Please design the plate that closes each side of a toy robot's nose and gives a child more places to build on.

Take the front screw as datum. Two M3 × 10 screws, 12.5 mm apart on a level line, pass through the plate into the flat ends of two cross blocks. Their nuts end 5.3 mm inside those faces, and the screw holes are 8 mm deep. Screw heads are 5.6 mm across.

Another plate begins 18.8 mm behind the datum, and a bar stands 31 mm ahead of it. The floor is 25 mm below; above is free.

Other kit pieces plug in on a 12.5 mm grid that includes the screws. Their pegs are oval, 3.46 × 3.0 mm and 2.9 mm long.

A child may pull the 420 g robot sideways by the top edge, with 4.1 N. Indoor use. We need 40,000 a year.

Three by three holes on the 12.5 mm grid make a plate 37.4 mm square. The screws take the middle and rear holes of the bottom row, so the rear edge lies 18.7 mm behind the datum, 0.1 mm short of the next plate.

It is 3 mm thick. An M3 × 10 then reaches 7 mm into the block: through the nut, and 1 mm short of the hole's end.

I mould it in ABS, which is tough enough for repeated peg fits. Each small hole narrows to a 3.4 mm land only 0.4 mm long, which grips the peg's 3.46 mm width while the flat faces keep the joint square. Four more holes lie between the grid's holes, and one grid hole is 5.2 mm.

Relief 0.35 mm deep in both faces leaves a 2.3 mm web. A pull of 4.1 N at the top edge lifts the plate off the blocks and bends it most at the screws, 31.2 mm lower: 4.1 × 31.2 / (20 × 2.3² / 6) = 7.3 MPa, which is little for ABS.

The model, in build123d:

```python
"""Side plate, about its middle: x points to the rear, y up. The front screw, the datum, is at (0, -12.5)."""

from functools import cache
from build123d import *

pitch = 12.5
thick = 3  # every plate and strip
width = 12.4  # of a strip
hole_d, large_d = 3.4, 5.2
hole_land, hole_flare = 0.4, 0.15  # only the land grips a peg; the flat faces hold the joint square
plate_corner, plate_edge = 0.8, 0.3
relief_depth, relief_rim, relief_rib = 0.35, 0.8, 0.9
hexagon_flats, collar_wall, dimple_d = 9.6, 1.25, 5.8


def turned(profile, mode=Mode.ADD):
    """Revolves a profile of (radius, z) about z."""
    with BuildSketch(Plane.XZ) as section:
        with BuildLine():
            Polyline(*profile, close=True)
        make_face()
    revolve(section.sketch, Axis.Z, mode=mode)


def spaced(n):
    """n places a pitch apart, about the middle."""
    return [(k - (n - 1) / 2) * pitch for k in range(n)]


@cache
def kit_hole(d):
    """The room of a hole through a plate: a land in the middle, flared toward both mouths."""
    r, z, land = d / 2, thick / 2, hole_land / 2
    with BuildPart() as room:
        turned([(0, -z), (r + hole_flare, -z), (r, -land), (r, land), (r + hole_flare, z), (0, z)])
    return room.part


def plate(outline, field, holes, large=(), dimples=(), between=()):
    """A kit plate with its relief in both faces.

    holes are (x, y, turn of the hexagon round it); field is the face inside the rim;
    dimples are the round hollows between the rows of a wide plate, between the holes in them.
    """
    frames = [Location((x, y, 0), (0, 0, turn)) for x, y, turn in holes]
    small = [(x, y) for x, y, _ in holes if (x, y) not in large] + list(between)
    with BuildSketch() as relief:
        if dimples:
            with Locations(*dimples):
                Circle(dimple_d / 2)
        else:
            add(field)
            with Locations(*frames):
                RegularPolygon(hexagon_flats / 2 + relief_rib, 6, major_radius=False, mode=Mode.SUBTRACT)
        with Locations(*frames):
            RegularPolygon(hexagon_flats / 2, 6, major_radius=False)
        add(field, mode=Mode.INTERSECT)
        with Locations(*[(x, y) for x, y, _ in holes]):
            Circle(hole_d / 2 + collar_wall, mode=Mode.SUBTRACT)
        if large:
            with Locations(*large):
                Circle(large_d / 2 + collar_wall, mode=Mode.SUBTRACT)
    hollows = [face for face in relief.faces() if face.area > 1.5]
    with BuildPart() as part:
        extrude(outline, thick / 2, both=True)
        fillet(part.edges().group_by(Axis.Z)[0] + part.edges().group_by(Axis.Z)[-1], plate_edge)
        add([Pos(x, y) * kit_hole(d) for places, d in ((small, hole_d), (large, large_d)) for x, y in places], mode=Mode.SUBTRACT)
        extrude([Pos(Z=z) * face for face in hollows for z in (thick / 2 - relief_depth, -thick / 2)], relief_depth, dir=(0, 0, 1), mode=Mode.SUBTRACT)
    return part.part


def cornered(corners):
    """The outline of a plate with these corners, and the field inside its rim."""
    with BuildSketch() as outline:
        Polygon(*corners, align=None)
        fillet(outline.vertices(), plate_corner)
    with BuildSketch() as field:
        Polygon(*corners, align=None)
        offset(amount=-relief_rim, kind=Kind.INTERSECTION)
    return outline.sketch, field.sketch


columns = 3
rows = 3
large = [(pitch, 0)]
turn = 90

x, y = (spaced(n)[-1] + width / 2 for n in (columns, rows))
holes = [(u, v, turn) for u in spaced(columns) for v in spaced(rows)]
dimples = [(u, v) for u in spaced(columns + 1) for v in spaced(rows + 1) if rows > 1 and (abs(u) < x or abs(v) < y)]
between = [(u, v) for u in spaced(columns - 1) for v in spaced(rows - 1)]

result = plate(*cornered([(-x, -y), (x, -y), (x, y), (-x, y)]), holes, large, dimples, between)
```
